Please design the lower housing of a table-top yarn winder: 100,000 a year, indoor use. Datum: the post's axis at the split with the cover; z up, crank toward −y.

- Post: 5 mm knurled steel shank, z −13 to 16; takes 10 N sideways at z 152.
- Drive wheel: 50 mm across, axis along y at z 0, between y −3.7 and −10.5. Stop its nose at y −5.8. Its 10 mm hub runs to y −21.
- Crank journal: 10 mm, y −67 to −80.
- Cover: 100 × 116 mm, y −79 to 37; screws at x ±25, y −69.5 and 27.5.
- Clamp bolt: 6 mm, at y −48. Its flat leg lies on z −12.2, screwed at y −27.5, and pulls down 450 N.
- Yarn guide: 3.5 mm wire along y at x −15, z −21, leaving rearward. Its 16 mm toe at y 4.5 must latch upright and fold 180°.
- Guide spring: 44 N; screws at x 7.5 and 17, y 15, z −24.
- Table: z −28.6.

Everything here hangs on one piece, so I mould it in ABS round the steel post. An 11 mm boss grips 29 mm of shank, and webs to both sides and the back brace it against the sideways load.

The wheel sets the depth: a well with its floor at z −26 leaves 1 mm under the teeth. Both bearings are half bores, open at the split, so the mould needs no side movement. A pad on the boss stops the wheel's nose with 0.1 mm to spare.

The clamp's 450 N would bend a bare floor. A frame 39 mm wide with 2.4 mm walls carries the leg and spreads the load toward four low feet.

The guide lies in a channel open from below. A moulded tongue, about 16 mm long and 2.6 mm thick, clicks over its toe. Main walls are 2 mm; the rim is 3.2 mm and carries a lip that closes the seam. Moulding the boss leaves a 14 mm hole in the sole, open to the wheel's greased teeth. A self-adhesive disc, 18 mm across and 0.3 mm thick, closes it from below; the feet stand 0.6 mm high, so it stays clear of the table.

The model, in FreeCAD:

```python
"""Base."""

from math import asin, cos, pi, radians, sin, sqrt, tan

import FreeCAD as App
import Part
from FreeCAD import Vector

WALL, RIB, DRAFT, RIB_DRAFT = 2, 1.5, 1.5, 0.6
PLAY = 0.2  # running fits, on the diameter and along the axis; all gears and bearings are greased
FIT = 0.1  # in seats that locate
SMALL_PILOT = 2.2
SMALL_CLEAR = 3.2
SMALL_BOSS = 6.5
WIDTH, LENGTH, CORNER, SIDE_R, FRONT = 100, 116, 23, 550, -79
MIDDLE = FRONT + LENGTH / 2
TRAY_H, TRAY_EDGE = 7.5, 5.5
RIM, LIP_H = 3.2, 2
WELL_DEPTH, WELL_FRONT, WELL_BACK = 28, (43, -29), (38.5, 23.5)  # half width, y
WELL_CORNER, WELL_EDGE = 6, 2.5
FLOOR = WALL - WELL_DEPTH
APRON = (20, -44)  # half width and y of the well's front part, which reaches the table's edge
FEET, FOOT_D, FOOT_H = ((12.5, -37), (30, 16)), 7, 0.6  # two pairs, which the clamp presses between
NOSE_W, NOSE_Y, NOSE_DEPTH = 18, -55, 20  # pocket for the clamp bolt's bend
SCREW_SPAN = (50, 97)  # four housing screws from below
POST_D, POST_END, KEY_GROOVE = 5, -13, (4.2, -10, 2)  # diameter, height and width of the groove that keys it in
BOSS_D, BOSS_FOOT, BOSS_TOP = 11, -16, 16
CORE_HOLE = 14
DRIVE_WEB = (7, 9.5)
DRIVE_NOSE, DRIVE_SHOULDER, DRIVE_END = 5.8, 10.5, 21  # the hub's two thrust faces and its end, from the post's axis
BEARING_W, BEARING_END, SET_BACK = 16, -20, 2.4  # the drive is laid in set back, then slid under the boss
FRONT_BEARING, GEAR_ROOM = -72, -3.2
WEB = 2.4
JOURNAL_D = 10
JOURNAL_L = 13
WIRE_D = 3.5
WIRE_BEND = 4
GUIDE_X = -15
GUIDE_Z = -21
TOE_Y = 4.5
TOE_H = 16
CATCH_L, CATCH_ROOT, CATCH_W, CATCH_T, CATCH_TOOTH = 17.5, 1.5, 3.4, 2.6, 0.8  # moulded tongue that clicks over the toe's tip
CATCH_Z = GUIDE_Z + TOE_H + 2 * PLAY
LEAF_W = 11
LEAF_Y = 15
LEAF_FOOT = 18
LEAF_ARM = 18
LEAF_TIP = 4
LEAF_ANGLE = 4
LEAF_SCREWS, LEAF_BOSS = (4.5, 14), 10  # from the bend
LEAF_SEAT = GUIDE_Z - WIRE_D / 2 / cos(radians(LEAF_ANGLE)) - LEAF_ARM * tan(radians(LEAF_ANGLE))
BOLT_D = 6
BOLT_Y = -48
LEG_Z = -11
FLAT_L = 10
ANCHOR = 20.5
FLAT_T = 0.4 * BOLT_D
JAW_BORE = 6.4


def rounded(points, radius, inset, z):
    """The closed wire with all its corners rounded, so far inside its counterclockwise outline."""
    points = [Vector(x, y, z) for x, y in points]
    corners = []
    for i, point in enumerate(points):
        before = point - points[i - 1]
        after = points[(i + 1) % len(points)] - point
        n1 = Vector(before.y, -before.x, 0).normalize()
        n2 = Vector(after.y, -after.x, 0).normalize()
        turn = radius if n1.cross(n2).z > 0 else -radius  # negative in an inner corner
        centre = point - (n1 + n2) * (turn / (1 + n1.dot(n2)))
        corners.append([centre + n * (turn - inset) for n in (n1, (n1 + n2).normalize(), n2)])
    edges = []
    for i, corner in enumerate(corners):
        edges.append(Part.Arc(*corner).toShape())
        edges.append(Part.LineSegment(corner[2], corners[(i + 1) % len(corners)][0]).toShape())
    return Part.Wire(edges)


def drafted(width, length, height, taper, x, y, z):
    """A solid from the level rectangle round x and y, up or down; it narrows with a positive taper."""
    inset = abs(height) * tan(radians(taper))
    a, b = width / 2, length / 2
    body = Part.makeWedge(-a, 0, -b, inset - b, inset - a, a, abs(height), b, b - inset, a - inset)
    body.rotate(Vector(0, 0, 0), Vector(1, 0, 0), 90 if height > 0 else -90)
    body.translate(Vector(x, y, z))
    return body


def cone(bottom, top, height, x, y, z):
    """An upright cone by its two radii, with its bottom at z."""
    return Part.makeCone(bottom, top, height, Vector(x, y, z))


def core_pin(d, depth, mouth, way):
    """A moulded hole, up (1) or down (-1) from its mouth, that narrows to d."""
    return Part.makeCone(d / 2 + depth * tan(radians(RIB_DRAFT)), d / 2, depth, Vector(*mouth), Vector(0, 0, way))


def round_bottom(body, radius):
    """The solid with a fillet all round its lowest face."""
    bottom = min(body.Faces, key=lambda face: face.CenterOfMass.z)
    return body.makeFillet(radius, bottom.Edges)


def plan(inset, z=0):
    """The housing from above, so far inside its outline: straight ends, slightly bowed sides and round corners."""
    side, radius = WIDTH / 2 - inset, CORNER - inset
    y = LENGTH / 2 - CORNER
    x = sqrt((SIDE_R - CORNER) ** 2 - y ** 2) - (SIDE_R - WIDTH / 2)
    start = asin(y / (SIDE_R - CORNER))
    corner = [(x + radius * cos(a), y + radius * sin(a)) for a in (start, (start + pi / 2) / 2, pi / 2)]
    a, b, c, d = [
        [Vector(sx * px, MIDDLE + sy * py, z) for px, py in corner]
        for sx, sy in ((1, -1), (1, 1), (-1, 1), (-1, -1))
    ]
    outline = [
        Part.Arc(a[2], a[1], a[0]),
        Part.Arc(a[0], Vector(side, MIDDLE, z), b[0]),
        Part.Arc(b[0], b[1], b[2]),
        Part.LineSegment(b[2], c[2]),
        Part.Arc(c[2], c[1], c[0]),
        Part.Arc(c[0], Vector(-side, MIDDLE, z), d[0]),
        Part.Arc(d[0], d[1], d[2]),
        Part.LineSegment(d[2], a[2]),
    ]
    return Part.Wire([curve.toShape() for curve in outline])


def pan(inset, depth, edge):
    """The plan, carried down from the seam to a rounded edge."""
    end = plan(inset + depth * tan(radians(DRAFT)), -depth)
    return round_bottom(Part.makeLoft([plan(inset), end], True, True), edge)


def base_form(inset):
    """Tray, well and nose: the base's outside, or the same form so far inside it."""
    top = inset - TRAY_H + 1
    side = (APRON, (APRON[0], WELL_FRONT[1]), WELL_FRONT, WELL_BACK)
    points = list(side) + [(-x, y) for x, y in reversed(side)]
    depth = WELL_DEPTH - TRAY_H + 1
    well = Part.makeLoft([
        rounded(points, WELL_CORNER, inset, top),
        rounded(points, WELL_CORNER, inset + depth * tan(radians(DRAFT)), top - depth),
    ], True, True)
    well = round_bottom(well, WELL_EDGE - inset)

    x, front, back = NOSE_W / 2 - inset, NOSE_Y + inset, WELL_FRONT[1] + inset
    points = [(-x, front), (x, front), (x, back), (-x, back)]
    depth = NOSE_DEPTH - TRAY_H + 1
    nose = Part.makeLoft([
        rounded(points, 5 - inset, 0, top),
        rounded(points, 5 - inset, depth * tan(radians(DRAFT)), top - depth),
    ], True, True)
    return well.fuse(nose).fuse(pan(inset * RIM / WALL, TRAY_H - inset, TRAY_EDGE - inset * 1.5))


def base_pockets(grow=0):
    """Rooms from below, under the post's boss and for the guide; grown, the walls round them"""
    wire, leaf, bend = (WIRE_D + PLAY) / 2, LEAF_W / 2 + 2 * PLAY, WIRE_BEND - 0.5
    rooms = (  # from and to, across from the root; from and to, along y; height
        (-LEAF_TIP - 1, LEAF_ARM - 1, LEAF_Y - leaf, LEAF_Y + leaf, GUIDE_Z - 1 + grow),  # the leaf's arm
        (0, LEAF_ARM + LEAF_FOOT + 1, LEAF_Y - leaf, LEAF_Y + leaf, LEAF_SEAT + grow),  # its seat
        (-wire, wire, TOE_Y, WELL_BACK[1], GUIDE_Z + WIRE_D / 2 + grow),  # the root's channel
        (-bend, wire, TOE_Y, TOE_Y + WIRE_BEND, GUIDE_Z + bend + grow),  # the root's bend
        (-CATCH_L - CATCH_ROOT, wire, TOE_Y - wire, TOE_Y + wire, CATCH_Z - 0.7 * grow))  # the toe's swing, with the catch for a roof
    radius, height = CORE_HOLE / 2 + grow, BOSS_FOOT + WELL_DEPTH + 1.5 * grow
    pockets = cone(radius, radius - height * tan(radians(DRAFT)), height, 0, 0, -WELL_DEPTH)
    for x0, x1, y0, y1, top in rooms:
        pockets = pockets.fuse(drafted(
            x1 - x0 + 2 * grow, y1 - y0 + 2 * grow, -WELL_DEPTH - top, -RIB_DRAFT,
            GUIDE_X + (x0 + x1) / 2, (y0 + y1) / 2, top))
    if grow:
        pockets = pockets.common(base_form(WALL / 2))
    return pockets


def guide_catch():
    """Its tooth stands behind the upright toe: steep on that side, with a long lead-in on the other"""
    tooth, low = -WIRE_D / 2 - 0.3, -CATCH_TOOTH - 2 * PLAY
    root = CATCH_ROOT + WALL - PLAY
    # its root bridges the end of the toe's room
    catch = drafted(root, WIRE_D + 2 * WALL, WALL + CATCH_T, DRAFT, GUIDE_X - CATCH_L - root / 2, TOE_Y, CATCH_Z - WALL)
    points = [(-CATCH_L - 1, 0), (tooth - 2.6, 0), (tooth, low), (tooth + 0.85, 0), (tooth + 0.8, CATCH_T), (-CATCH_L - 1, CATCH_T)]
    outline = [Vector(GUIDE_X + x, TOE_Y - CATCH_W / 2, CATCH_Z + z) for x, z in points]
    tongue = Part.Face(Part.makePolygon(outline + outline[:1])).extrude(Vector(0, CATCH_W, 0))
    return catch.fuse(tongue)


def bearing_block(front, height):
    """Half of the drive gear's bearing, from the seam up or down; its hollow holds grease"""
    middle = (front + BEARING_END) / 2
    wall = 1.8
    block = drafted(BEARING_W, front - BEARING_END, height, -RIB_DRAFT, 0, middle, 0)
    hollow = drafted(BEARING_W - 3 * wall, front - BEARING_END - 2 * wall, height, RIB_DRAFT, 0, middle, 0)
    return block.cut(hollow)


def shaft_bores():
    """The bearings of the drive gear's hub and of the crank, half in the base and half in the cover"""
    hub, crank = (
        Part.makeCylinder(JOURNAL_D / 2 + 0.75 * PLAY, start - end, Vector(0, start, 0), Vector(0, -1, 0))
        for start, end in ((-DRIVE_WEB[1], -DRIVE_END), (FRONT + JOURNAL_L, FRONT - 1))
    )
    return hub.fuse(crank)


def make_shank():
    """The post's lower end, with its groove, up through the boss."""
    d, z, width = KEY_GROOVE
    points = [(0, POST_END), (POST_D / 2 - 0.4, POST_END), (POST_D / 2, POST_END + 0.4),
              (POST_D / 2, z), (d / 2, z), (d / 2, z + width), (POST_D / 2, z + width),
              (POST_D / 2, BOSS_TOP + 1), (0, BOSS_TOP + 1), (0, POST_END)]
    outline = Part.makePolygon([Vector(r, 0, h) for r, h in points])
    return Part.Face(outline).revolve(Vector(0, 0, 0), Vector(0, 0, 1), 360)


seat, pad = LEG_Z - FLAT_T / 2, DRIVE_NOSE - FIT

# webs that brace the post's boss
webs = (
    drafted(2 * WELL_BACK[0] + WALL, WEB, BOSS_TOP - FLOOR, RIB_DRAFT, 0, 0, FLOOR)
    .fuse(drafted(WEB, WELL_BACK[1] - 1, BOSS_TOP - FLOOR, RIB_DRAFT, 0, (WELL_BACK[1] - 1) / 2, FLOOR))
    .common(cone(WELL_BACK[0] + WELL_DEPTH, BOSS_D / 2 - 1, BOSS_TOP - FLOOR, 0, 0, FLOOR))
)

# frame that carries the clamp bolt's leg out to the feet
frame_room = drafted(
    2 * APRON[0] - 1 - 2 * WEB, FLAT_L - 2 * WEB, seat - FLOOR, -RIB_DRAFT, 0, BOLT_Y + ANCHOR, FLOOR)
frame = (
    drafted(2 * APRON[0] - 1, FLAT_L, seat - FLOOR, RIB_DRAFT, 0, BOLT_Y + ANCHOR, FLOOR)
    .cut(frame_room)
    .fuse(cone(SMALL_BOSS / 2 + 0.8, SMALL_BOSS / 2 + 0.6, seat - FLOOR, 0, BOLT_Y + ANCHOR, FLOOR))
    .cut(core_pin(SMALL_PILOT, seat - FLOOR, (0, BOLT_Y + ANCHOR, seat), -1))
)

# lip that closes the seam
lip = (
    Part.Face(plan(WALL + PLAY)).extrude(Vector(0, 0, LIP_H))
    .cut(Part.Face(plan(RIM)).extrude(Vector(0, 0, LIP_H)))
    .cut(Part.makeBox(BEARING_W, 4 * RIM, LIP_H, Vector(-BEARING_W / 2, FRONT - 2 * RIM, 0)))
)

base = base_form(0).fuse(lip).cut(base_form(WALL))
for x, y in FEET:
    for side in (1, -1):
        base = base.fuse(cone(FOOT_D / 2 - 0.2, FOOT_D / 2, FOOT_H, side * x, y, -WELL_DEPTH - FOOT_H))
base = base.fuse(base_pockets(WALL))

# clears the drive gear's teeth
gear_room = drafted(2 * CORE_HOLE, CORE_HOLE, -FLOOR, -RIB_DRAFT, 0, GEAR_ROOM - CORE_HOLE / 2, FLOOR)
base = (
    base.cut(gear_room)
    .fuse(webs)
    .fuse(bearing_block(-DRIVE_SHOULDER - SET_BACK - PLAY, FLOOR))
)

# the crank's bearing
base = base.fuse(drafted(BEARING_W, RIB, TRAY_H - WALL, DRAFT, 0, FRONT_BEARING, WALL - TRAY_H))
boss_h = BOSS_TOP - BOSS_FOOT
base = base.fuse(cone(BOSS_D / 2, BOSS_D / 2 - boss_h * tan(radians(RIB_DRAFT)), boss_h, 0, 0, BOSS_FOOT))

# pad that stops the drive gear short of too deep a mesh
pad_l = pad - BOSS_FOOT * tan(radians(RIB_DRAFT))
base = base.fuse(drafted(POST_D, pad_l, JOURNAL_D / 2 - BOSS_FOOT, RIB_DRAFT, 0, -pad_l / 2, BOSS_FOOT))
base = base.fuse(frame).cut(Part.makeCylinder(JAW_BORE / 2, WALL, Vector(0, BOLT_Y, -NOSE_DEPTH)))

# bosses for the guide's leaf
for x in LEAF_SCREWS:
    foot = (GUIDE_X + LEAF_ARM + x, LEAF_Y, LEAF_SEAT)
    base = (
        base.fuse(cone(SMALL_BOSS / 2, SMALL_BOSS / 2 - 0.1, LEAF_BOSS, *foot))
        .cut(core_pin(SMALL_PILOT, LEAF_BOSS, foot, 1))
    )
base = base.cut(base_pockets()).cut(make_shank()).cut(shaft_bores()).fuse(guide_catch())

# sockets that dowel the cover
for side in (1, -1):
    socket = (side * SCREW_SPAN[0] / 2, MIDDLE + side * SCREW_SPAN[1] / 2, WALL - TRAY_H)
    base = (
        base.fuse(cone(SMALL_BOSS / 2 + 1.3, SMALL_BOSS / 2 + 1.2, WALL, *socket))
        .cut(cone((SMALL_BOSS + FIT) / 2 - PLAY, SMALL_BOSS / 2, WALL, *socket))
    )
for x in (-SCREW_SPAN[0] / 2, SCREW_SPAN[0] / 2):
    for y in (MIDDLE - SCREW_SPAN[1] / 2, MIDDLE + SCREW_SPAN[1] / 2):
        base = base.cut(Part.makeCylinder(SMALL_CLEAR / 2, WALL, Vector(x, y, -TRAY_H)))

result = base.removeSplitter()
Part.show(result)
```
